Design the dark housing of a small grating spectrograph. Origin: tip of the incoming fibre; x across, y inward, z from the base plate, mm. Light travels at z = 17.

- The fibre's connector screws in (1/4-36) at x = 0 on a front face at y = −3.
- Mirror faces centre on (0, 75) and (38.6, 72), the grating on (17.1, 28). Their mounts stand on a floor at z = 6, locked by M3 screws at (−2.3, 87.8), (41.5, 84.7) and (15.1, 15.2).
- The sensor, 35 × 7.9 × 3.5 with a 28 × 6 × 1 filter on its face, enters the front face at x = 38.6; its board has M3 screws 26 to either side.
- M3 screws from the base plate: (−6, 45), (64, 25), (64, 85).

The optics use an f/7 cone. Undispersed light lands about 15 to the right of the sensor's middle and must not reach it. A screwed cover with a foam seal closes the top, at z = 27. Build rate 1,000 a year.

The optics must hold their places to hundredths of a millimetre, so floor, walls and light traps are milled from one block of 6061 and anodised black. The block is 98 × 109 × 27 mm with 5 mm walls; the 6 mm floor gives M3 threads two diameters.

Stray light is met with three solid features. A block at the inlet ends in a 2.7 mm hole, 19 to 20 mm from the fibre, which trims the f/7 cone, 2.86 mm wide there, to f/7.4 and costs about a tenth of its light. A wall 2.6 mm thick stands between the two mirrors. A hood in front of the sensor leaves a slit 24.4 × 5 mm; its right flank slants from 12.8 to 20 mm off centre, just where the undispersed light lands, and throws it into the corner. The foam's step is milled as a ring round the room, so all three rise to z = 27 and meet the cover. A step across the whole room would be quicker to mill, but would end them 1 mm lower and leave a slit for stray light over the wall between the mirrors. Beside the three features the step becomes a groove, which takes a 3 mm cutter; the thin tips where their fillets run out into it are deburred before anodising.

Three corners of the room have 11 mm radius. This suits a stout cutter, and leaves solid corners for the cover's M3 threads outside the foam, which lies in a step 3.3 mm wide and 1 mm deep.

The model, in build123d:

```python
"""Spectrograph box."""

import math
from build123d import *

SMA_D = 6.35
SMA_DEPTH = 6.5
BOX_X0, BOX_X1, BOX_Y0, BOX_Y1, BOX_H, BOX_WALL, BOX_FLOOR, BOX_R, AXIS_Z = -19, 79, -3, 106, 27, 5, 6, 4, 17
ROOM_R, BAFFLE_X, BAFFLE_Y, BAFFLE_T = 11, 15, 64, 2.6
STOP_D, STOP_X, STOP_Y = 2.7, 5.5, 20  # a block at the inlet passes f/7.4, just within the f/7 cone that mirror and grating take
HOOD_Y, HOOD_X = 12, (-14.5, 12.8, 20)  # shades the CCD; its slanted flank throws the zero order into the corner
BOX_SCREWS = [(-6, 45), (64, 25), (64, 85)]
LID_SCREWS = [(x, y) for x in (BOX_X0 + BOX_R, BOX_X1 - BOX_R) for y in (BOX_Y0 + BOX_R, BOX_Y1 - BOX_R)]
REBATE_W = 3.3
REBATE_DEPTH = 1
FOCAL, CAMERA_Y, GRATING_ARM, FOLD_IN, FOLD_OUT, GRATING_TURN = 75, 72, 50, 20, 26, 9
COLLIMATOR = Vector(0, FOCAL)
GRATING = COLLIMATOR + Vector(0, -GRATING_ARM).rotate(Axis.Z, FOLD_IN)
CAMERA = Vector(GRATING.X + (CAMERA_Y - GRATING.Y) * math.tan(math.radians(FOLD_OUT)), CAMERA_Y)
OPTICS = [Location(COLLIMATOR, FOLD_IN / 2), Location(GRATING, 180 - GRATING_TURN), Location(CAMERA, -FOLD_OUT / 2)]
OPTIC_T = 4
MOUNT_HOLE = 9
MOUNT_SCREWS = [tuple((at * Pos(0, OPTIC_T + MOUNT_HOLE)).position)[:2] for at in OPTICS]
CCD_WINDOW = [(37.5, 11, 4), (30, 8, 5), (24.4, 5, HOOD_Y - BOX_Y0 + 0.5)]
CCD_HOLES = [(-26, 0), (26, 0)]
Z = Vector(0, 0, 1)


def bore(at, way, *steps):
    """A stepped hole from at along way; steps are (diameter, depth)."""
    return [Solid.make_cylinder(d / 2, depth, Plane(at, z_dir=way)) for d, depth in steps]


M3_BLIND = ((3, 7), (2.5, 9))


def box_outline(less=0, radius=BOX_R):
    with BuildSketch(mode=Mode.PRIVATE) as outline, Locations(((BOX_X0 + BOX_X1) / 2, (BOX_Y0 + BOX_Y1) / 2)):
        RectangleRounded(BOX_X1 - BOX_X0 - 2 * less, BOX_Y1 - BOX_Y0 - 2 * less, radius)
    return outline.sketch


def box_rebate(width=REBATE_W):
    return box_outline(BOX_WALL - width, ROOM_R + width)


def box_room():
    x0, x1, y0, y1 = BOX_X0 + BOX_WALL, BOX_X1 - BOX_WALL, BOX_Y0 + BOX_WALL, BOX_Y1 - BOX_WALL
    left, edge, toe = (CAMERA.X + x for x in HOOD_X)
    stop = [(x0, STOP_Y), (STOP_X, STOP_Y), (STOP_X, y0)]
    hood = [(left, y0), (left, HOOD_Y), (edge, HOOD_Y), (toe, y0)]
    baffle = [(BAFFLE_X + BAFFLE_T, y1), (BAFFLE_X + BAFFLE_T, BAFFLE_Y), (BAFFLE_X, BAFFLE_Y), (BAFFLE_X, y1)]
    with BuildSketch(mode=Mode.PRIVATE) as room:
        corners = [*stop, *hood, (x1, y0), (x1, y1), *baffle, (x0, y1)]
        Polygon(*corners, align=None)
        for x, y in corners:
            if x in (x0, x1) or y in (y0, y1):
                fillet(room.vertices().sort_by_distance((x, y, 0))[0], ROOM_R if x in (x0, x1) and y in (y0, y1) else 5.5)
    return room.sketch


outline, room, rebate = box_outline(), box_room(), box_rebate() - box_rebate(0)  # a ring, so that the light traps reach the cover
holes = bore((0, BOX_Y0, AXIS_Z), (0, 1, 0), (SMA_D, SMA_DEPTH), (5.6, STOP_Y - 1 - BOX_Y0), (STOP_D, STOP_Y - BOX_Y0))
holes += [h for x, _ in CCD_HOLES for h in bore((CAMERA.X + x, BOX_Y0, AXIS_Z), (0, 1, 0), (3, 10))]
holes += [h for x, y in LID_SCREWS for h in bore((x, y, BOX_H), -Z, *M3_BLIND)]
holes += [h for x, y in BOX_SCREWS + MOUNT_SCREWS for h in bore((x, y, 0), Z, (3, BOX_FLOOR))]
with BuildPart() as box:
    extrude(outline, BOX_H)
    extrude(Pos(0, 0, BOX_FLOOR) * room, BOX_H, mode=Mode.SUBTRACT)
    extrude(Pos(0, 0, BOX_H) * rebate, -REBATE_DEPTH, mode=Mode.SUBTRACT)
    for *sizes, depth in CCD_WINDOW:
        with BuildSketch(Plane.XZ.offset(-BOX_Y0)), Locations((CAMERA.X, AXIS_Z)):
            RectangleRounded(*sizes, 2.2)
        extrude(amount=-depth, mode=Mode.SUBTRACT)
    add(holes, mode=Mode.SUBTRACT)

result = box.part
```
